- Keeps hosed water and dust (IP55) out of the gap between a plug and the flat face of its outlet.
- When the plug is latched, the gap is 2.4 mm; play in the latch can open it to about 2.7 mm.
- The plug has a kerb 1.5 mm high to locate the gasket. Outside, it measures 23.4 mm across for 18.5 mm of its length, then 38.4 mm for another 16.8 mm, with 2.2 mm corner radii.
- Latch legs pass the narrow part 16 mm from the centre line.
- Every newton of its push loads the latch and must be overcome when plugging in, so it has to be soft.
- It stays on the plug through repeated plugging. We need 100,000 a year.

A solid rubber ring would push hard for the squeeze it needs, and the latch would carry that push. Closed-cell EPDM sponge closes far more easily and still bars water.

I take it 4 mm thick. In the 2.4 mm gap it is squeezed 40%, and at 2.7 mm still 33%, so play in the latch doesn't open the joint.

The band is 4 mm wide, as wide as it is thick, so that it doesn't fold over. On the narrow part it ends 15.7 mm from the centre line, just inside the latch legs.

The shape is flat with straight sides, so a steel-rule die cuts it from sheet with an adhesive back. The inner edge follows the kerb, which positions it for sticking and backs it up against sliding inward.

CAD program (CadQuery, mm):

```python
"""Outlet gasket."""

import cadquery as cq

GASKET_WIDTH = 4
GASKET_THICK = 4
KERB = [(15.5, 11.7), (34, 11.7), (34, 19.2), (50.8, 19.2)]
KERB_R = 2.2


def kerb_block(half):
    """Sharp-cornered block on the half outline, mirrored about the X axis."""
    outline = [(x, -y) for x, y in half] + half[::-1]
    return cq.Workplane("XY").polyline(outline).close().extrude(-GASKET_THICK)


def make_outlet_gasket():
    """Self-adhesive sponge round the plug's kerb, squeezed 40% when the plug is latched."""
    (x0, y0), (x1, y1), (x2, y2), (x3, y3) = KERB
    w = GASKET_WIDTH
    outer = [(x0 - w, y0 + w), (x1 - w, y1 + w), (x2 - w, y2 + w), (x3 + w, y3 + w)]
    step_x, step_y = outer[1]

    # the two inside corners of the outer outline stay sharp
    gasket = (
        kerb_block(outer)
        .edges("|Z")
        .filter(lambda e: e.Center().x < step_x - 1 or abs(e.Center().y) > step_y + 1)
        .fillet(KERB_R + GASKET_WIDTH)
    )
    opening = kerb_block(KERB).edges("|Z").fillet(KERB_R)
    return gasket.cut(opening)


result = make_outlet_gasket()
```
